A drone's camera sits in a two-part housing split at x = 0 through the lens axis; this is the right half as seen from the front, which the pitch motor turns. From the crossing of lens and pitch axes (y back, z up), the motor's 16 mm rotor face lies at x 12.5, with three M1.6 screws at (y, z) = (-5, 0) and (2.5, ±4.33), and cables pass through its 4 mm shaft. The 12 mm lens points forward. Its sensor board, 17 mm wide and 19.2 high, fills y 3.5 to 4.7, and makes 1 W that the housing must shed in air of up to 40 °C, through a soft 6 W/mK pad, 16 x 4 mm and squeezed from 1.5 to 1.3 thick, behind the board and centred at x 0, z -6.8. Two M1.6 screws come from the other half at (-6.6, 8.1) and (8.4, -7.2). The housing turns inside a yoke 21 mm behind the axis. We build 100 a year.

One watt in a closed box this small needs a housing that spreads heat, so it is aluminium 6061-T6, anodised black to radiate. The pad adds only 1 W x 1.3 mm / (6 W/mK x 64 mm²) = 3.4 K, provided that it presses on solid metal over its whole width. It lies across the split, so both halves leave the lower rear corner solid up to y 6 as its land.

That corner also takes one of the two M1.6 threads. The other is in a solid corner above the lens, and both are 4.5 mm deep. Everywhere else the wall is 0.9 mm, except for 1.5 under the motor's screws.

The section is 21 x 23 mm with 5 mm corners, which leaves 1 mm above and below the board. The lens gets half of a 12.5 mm bore. Pocket, outline and holes are milled from the split face in one set-up, so they agree with each other, and the pocket's 1.65 mm corners suit a 3 mm cutter. The piece is then faced to length.

The part in FreeCAD (millimetres):

```python
"""Camera motor half."""

import math

import FreeCAD as App
import Part
from FreeCAD import Vector

SIDEWAYS = App.Placement(Vector(0, 0, 0), App.Rotation(Vector(1, 1, 1), 120))
FORWARD = App.Placement(Vector(0, 0, 0), App.Rotation(Vector(1, 0, 0), 90))  # their z points to +x, and to the nose
FIT = 0.25


def polar(radius, *angles):
    return [(radius * math.cos(math.radians(a)), radius * math.sin(math.radians(a))) for a in angles]


CLEAR = {1.6: 1.8, 2: 2.4, 2.5: 2.9, 3: 3.4}  # clearance holes by thread
GM_LENGTH = 8.5
GM_BORE = 4
GM_SCREWS = polar(5, 90, 210, 330)
CAMERA_HALF, CAMERA_FRONT, CAMERA_BACK, CAMERA_HEIGHT, CAMERA_CORNER = 12.5, -10, 11, 23, 5
CAMERA_WALL, MOTOR_WALL, POCKET_R = 0.9, 1.5, 1.65  # milled from aluminium: the housing is the camera's heat sink
CAMERA_SCREWS = [(-6.6, 8.1), (8.4, -7.2)]
CAMERA_THREAD = 1.6
TAP_DEPTH = 4.5
TAP_DRILL = (1.25, 5.5)
LENS_D = 12
SENSOR_Y, SENSOR_T, HEAT_PAD, HEAT_PAD_Z = 3.5, 1.2, (16, 4, 1.3), -6.8
YOKE_RIGHT = CAMERA_HALF + GM_LENGTH
PITCH_MOTOR = App.Placement(
    Vector(YOKE_RIGHT, 0, 0),
    App.Rotation(Vector(0, 1, 0), -90) * App.Rotation(Vector(0, 0, 1), 180),
)  # the motor's z runs from its stator to its rotor


def rod(place, d, z0, z1, spot=(0, 0)):
    """A round boss or hole along the z of a place."""
    cylinder = Part.makeCylinder(d / 2, z1 - z0, Vector(spot[0], spot[1], z0))
    return cylinder.transformed(place.toMatrix())


def outline(corners):
    """A face from its square corners (x, y, radius)."""
    points = [Vector(x, y, 0) for x, y, radius in corners]
    arcs = []
    for i, (x, y, radius) in enumerate(corners):
        point = points[i]
        before = (points[i - 1] - point).normalize()
        after = (points[(i + 1) % len(points)] - point).normalize()
        middle = point + (before + after) * (radius * (1 - math.sqrt(0.5)))
        arcs.append((point + before * radius, middle, point + after * radius))
    edges = []
    for i, arc in enumerate(arcs):
        edges.append(Part.Arc(*arc).toShape())
        edges.append(Part.LineSegment(arc[2], arcs[(i + 1) % len(arcs)][0]).toShape())
    return Part.Face(Part.Wire(edges))


def motor_holes(face, z0, z1):
    holes = [rod(face, GM_BORE + 0.5, z0, z1)]
    for spot in GM_SCREWS:
        holes.append(rod(face, CLEAR[1.6], z0, z1, spot))
    return holes


def camera_section():
    top = CAMERA_HEIGHT / 2
    return outline([
        (CAMERA_FRONT, -top, CAMERA_CORNER),
        (CAMERA_BACK, -top, CAMERA_CORNER),
        (CAMERA_BACK, top, CAMERA_CORNER),
        (CAMERA_FRONT, top, CAMERA_CORNER),
    ])


def camera_pocket():
    """Seen along the pitch axis: the room for the lens and its board.
    Two corners stay solid for the screws; the rear one is the land for the heat pad."""
    front, back, top, corner = CAMERA_FRONT + CAMERA_WALL, CAMERA_BACK - CAMERA_WALL, CAMERA_HEIGHT / 2 - CAMERA_WALL, CAMERA_CORNER - CAMERA_WALL
    boss_y, boss_z = CAMERA_SCREWS[0][0] + 2.5, CAMERA_SCREWS[0][1] - 2.5
    land_y, land_z = SENSOR_Y + SENSOR_T + HEAT_PAD[2], HEAT_PAD_Z + HEAT_PAD[1] / 2 + 0.2
    ahead = [(front, boss_z, POCKET_R), (front, -top, corner)]
    behind = [(land_y, -top, POCKET_R), (land_y, land_z, 0.2), (back, land_z, POCKET_R), (back, top, corner)]
    return outline([*ahead, *behind, (boss_y, top, POCKET_R), (boss_y, boss_z, 2.5)])


half = camera_section().extrude(Vector(0, 0, CAMERA_HALF))
half = half.cut(camera_pocket().extrude(Vector(0, 0, CAMERA_HALF - MOTOR_WALL)))
half = half.transformed(SIDEWAYS.toMatrix())
half = half.cut(rod(FORWARD, LENS_D + 2 * FIT, 0, -CAMERA_FRONT))
for hole in motor_holes(PITCH_MOTOR, GM_LENGTH, GM_LENGTH + MOTOR_WALL):
    half = half.cut(hole)
for spot in CAMERA_SCREWS:
    half = half.cut(rod(SIDEWAYS, CAMERA_THREAD, 0, TAP_DEPTH, spot))  # M1.6
    half = half.cut(rod(SIDEWAYS, TAP_DRILL[0], 0, TAP_DRILL[1], spot))

result = half.removeSplitter()
Part.show(result)
```
